The base bolts a 24 kg robot arm to a table. Datum: table surface and arm axis.

- Table: four M8 bolts on 148 mm, two 6 mm pins midway between them.
- First joint: a flange 110.9 mm across, its face at 41.5 mm. Ten keyholes on 98 mm, every 30° except 0° and 180°, take M5 screws that reach 8.5 mm below the face. An M3 screw enters its edge from outside, opposite the connector, 3.25 mm above the face. A rubber band, 116 mm across, needs a rim to stand on at 47.5 mm.
- Connector on the side: 30 mm square flange, M3 screws on a 22 mm square, 19.5 mm body. Its plug is 27 mm across.
- Inside: wires, an M4 earth lug and an M3 cable bracket, fitted from below. A 134 mm disc, 1.5 mm thick, closes the room, held by four M3 screws on 125 mm.

Peak torque is 207 N m, turning or tilting. Workshop dust and splashes. 500 a year.

The shape is a short cone from a 172 mm foot to a 118 mm rim, hollow from below. At 500 a year, investment casting in A356 gives cone, connector boss and bolt recesses in one piece. Only the foot with its cover seat, the rim with its recess and notch, the boss and the holes are machined, and it is painted black.

The top recess is 111 mm across and 6 mm deep, and its rim carries the band. Below it, ten M5 threads are 12.5 mm deep. Tilting with 207 N m adds about 1 kN to the worst screw, as two places of the circle are empty.

The wiring room is 116 mm wide and reaches 24 mm above the table, which leaves 2.6 mm under the tap drills. An 82 mm throat leads up to the joint. The foot is 18 mm thick, and 20 mm scallops above it clear the M8 heads while leaving 6 mm of wall to the room. The connector's axis is 23 mm up, so its plug clears the table by 9.5 mm.

CAD program (CadQuery, mm):

```python
"""Base."""

import math
import cadquery as cq

SHOULDER_HEIGHT = 122
SHOULDER_OFFSET = 140.5
WRIST_OFFSET = 102.5
PITCH = {2: 0.4, 2.5: 0.45, 3: 0.5, 4: 0.7, 5: 0.8, 6: 1, 8: 1.25}  # ISO 261
CLEARANCE = {2: 2.4, 2.5: 2.9, 3: 3.4, 4: 4.5, 5: 5.5, 6: 6.6, 8: 9}  # ISO 273, medium
CAP_HEAD = {2: 3.8, 2.5: 4.5, 3: 5.5, 4: 7, 5: 8.5, 6: 10}  # ISO 4762
LEAD = 0.5  # lead-in chamfers
CAST_EDGE = 0.5  # broken edges where a cut face meets a casting's skin
COUPLING_ANGLES = [a for a in range(0, 360, 30) if a % 180]


class Module:
    """Sizes of a joint module, large and small. Z is its axis, from the output to the cap; X is the side port's axis."""

    def __init__(m, name):
        size = lambda large, small: large if name == "Large" else small
        # housing
        m.barrel_d = size(118, 78)
        m.neck_d = size(116, 76)
        m.port_x = size(66, 47.5)
        # side port
        m.recess_d = size(111, 72)
        m.recess = size(6, 5)
        m.floor_x = m.port_x - m.recess
        # keyhole coupling
        m.face_z = m.floor_x - size(SHOULDER_OFFSET, WRIST_OFFSET)
        m.coupling_pcd = size(98, 62)
        m.coupling_screw = size((5, 16), (3, 12))
        m.coupling_tap = size(12.5, 10)
        m.locating_screw = size((3, 6), (2.5, 5))
        m.locating_h = m.recess - CAP_HEAD[m.locating_screw[0]] / 2
        m.seam_z = m.face_z + m.recess


LARGE = Module("Large")
BASE_D = 172
BASE_FLANGE = 18
BASE_CONE_D = 138
BASE_TOP = SHOULDER_HEIGHT + LARGE.seam_z
BASE_PCD = 148  # four M8 bolts and two 6 mm pins
BASE_SCALLOP_D = 20
BASE_PIN_D = 6
BASE_ROOM_D, BASE_ROOM_H, BASE_THROAT_D = 116, 24, 82
EARTH_R = 48.5
EARTH_ANGLE = -75
BASE_TIE_ANGLE = 20
COVER_D = 134
COVER_SUNK = 5
COVER_PCD = 125
SOCKET_X, SOCKET_Z, SOCKET_BOSS, SOCKET_CORNER = 87, 23, 34, 3
SOCKET_HOLES = 22
SOCKET_BORE = 20


class Holes:
    def __init__(self, name, face, spots, d, depth, kind="drill"):
        self.name, self.face, self.spots = name, face, spots
        self.d, self.depth, self.kind = d, depth, kind


def polar(r, angle):
    return r * math.cos(math.radians(angle)), r * math.sin(math.radians(angle))


def circle_of(pcd, angles):
    return [polar(pcd / 2, a) for a in angles]


def evenly(count, start=0):
    return [start + 360 * k / count for k in range(count)]


def top(z):
    return cq.Plane((0, 0, z), (1, 0, 0), (0, 0, 1))


def bottom(z):
    return cq.Plane((0, 0, z), (1, 0, 0), (0, 0, -1))


def side(x, z=0):
    return cq.Plane((x, 0, z), (0, 0, 1), (1, 0, 0))


def pilot_depth(holes):
    """The tap drill of a blind thread goes three pitches further."""
    return holes.depth + 3 * PITCH[holes.d]


def drill(body, *patterns):
    """Holes into the body. Kinds: drill, ream, tap (blind)."""
    for h in patterns:
        steps = [(h.d, h.depth)]
        if h.kind == "ream":
            steps.append((h.d - 0.2, h.depth + 0.6))
        if h.kind == "tap":
            steps.append((h.d - PITCH[h.d], pilot_depth(h)))
        for d, depth in steps:
            body = body.cut(cq.Workplane(h.face).pushPoints(h.spots).circle(d / 2).extrude(-depth))
    return body


def turned(points):
    """Revolves a half section, given as (radius, z), about Z."""
    return cq.Workplane("XZ").polyline(points).close().revolve(360, (0, 0), (0, 1))


def base_holes():
    square = [(u * SOCKET_HOLES / 2, v * SOCKET_HOLES / 2) for u in (-1, 1) for v in (-1, 1)]
    return [Holes("bolt holes", bottom(0), circle_of(BASE_PCD, evenly(4, 45)), CLEARANCE[8], BASE_FLANGE),
            Holes("pin holes", bottom(0), circle_of(BASE_PCD, (90, 270)), BASE_PIN_D, 8, "ream"),
            Holes("cover threads", bottom(COVER_SUNK), circle_of(COVER_PCD, evenly(4, 22.5)), 3, 7, "tap"),
            Holes("coupling threads", top(BASE_TOP - LARGE.recess), circle_of(LARGE.coupling_pcd, COUPLING_ANGLES),
                  LARGE.coupling_screw[0], LARGE.coupling_tap, "tap"),
            Holes("earth thread", bottom(BASE_ROOM_H), [polar(EARTH_R, EARTH_ANGLE)], 4, 8, "tap"),
            Holes("bracket thread", bottom(BASE_ROOM_H), [polar(EARTH_R, BASE_TIE_ANGLE)], 3, 7, "tap"),
            Holes("socket bore", side(SOCKET_X, SOCKET_Z), [(0, 0)], SOCKET_BORE, SOCKET_X - BASE_THROAT_D / 2 + 3),
            Holes("socket threads", side(SOCKET_X, SOCKET_Z), square, 3, 7, "tap")]


def base_body():
    flange_edges = cq.selectors.BoxSelector((-BASE_D, -BASE_D, BASE_FLANGE - 1), (BASE_D, BASE_D, BASE_FLANGE + 1))
    body = turned([(0, 0), (BASE_D / 2, 0), (BASE_D / 2, BASE_FLANGE), (BASE_CONE_D / 2, BASE_FLANGE),
                   (LARGE.barrel_d / 2, BASE_TOP - 1), (LARGE.barrel_d / 2, BASE_TOP), (0, BASE_TOP)])
    body = body.edges(flange_edges).fillet(3)
    boss = (
        cq.Workplane("XY")
        .box(SOCKET_X, SOCKET_BOSS, SOCKET_Z + SOCKET_BOSS / 2, centered=(False, True, False))
        .edges("|X and >Z")
        .fillet(SOCKET_CORNER)
    )
    scallops = (
        cq.Workplane(top(BASE_FLANGE))
        .pushPoints(circle_of(BASE_PCD, evenly(4, 45)))
        .circle(BASE_SCALLOP_D / 2)
        .extrude(BASE_TOP)
    )
    return body.union(boss).cut(scallops).faces("<Z or >Z or >X").edges().chamfer(CAST_EDGE)


def base_room():
    """The room, throat and recess, with lead-in chamfers at both mouths."""
    floor = BASE_TOP - LARGE.recess
    cover, room, throat, recess = (COVER_D + 1) / 2, BASE_ROOM_D / 2, BASE_THROAT_D / 2, LARGE.recess_d / 2
    return turned([(0, 0), (cover + LEAD, 0), (cover, LEAD), (cover, COVER_SUNK), (room, COVER_SUNK),
                   (room, BASE_ROOM_H - 4), (room - 4, BASE_ROOM_H),
                   (throat + 2, BASE_ROOM_H), (throat, BASE_ROOM_H + 2),
                   (throat, floor), (recess, floor), (recess, BASE_TOP - LEAD), (recess + LEAD, BASE_TOP), (0, BASE_TOP)])


def locating_notch(m, floor):
    """Cut from outside through the rim, on the locating screw's axis; open at the top."""
    width = CAP_HEAD[m.locating_screw[0]] + 0.1
    depth = (m.neck_d - m.recess_d) / 2 + 4.5
    plane = cq.Plane((-(m.neck_d / 2 + 4), 0, floor + m.locating_h), (0, 0, 1), (-1, 0, 0))
    return cq.Workplane(plane).center(m.recess / 2, 0).slot2D(m.recess + width, width).extrude(-depth)


base = base_body().cut(base_room())
base = drill(base, *base_holes())
base = base.cut(locating_notch(LARGE, BASE_TOP - LARGE.recess))

result = base
```
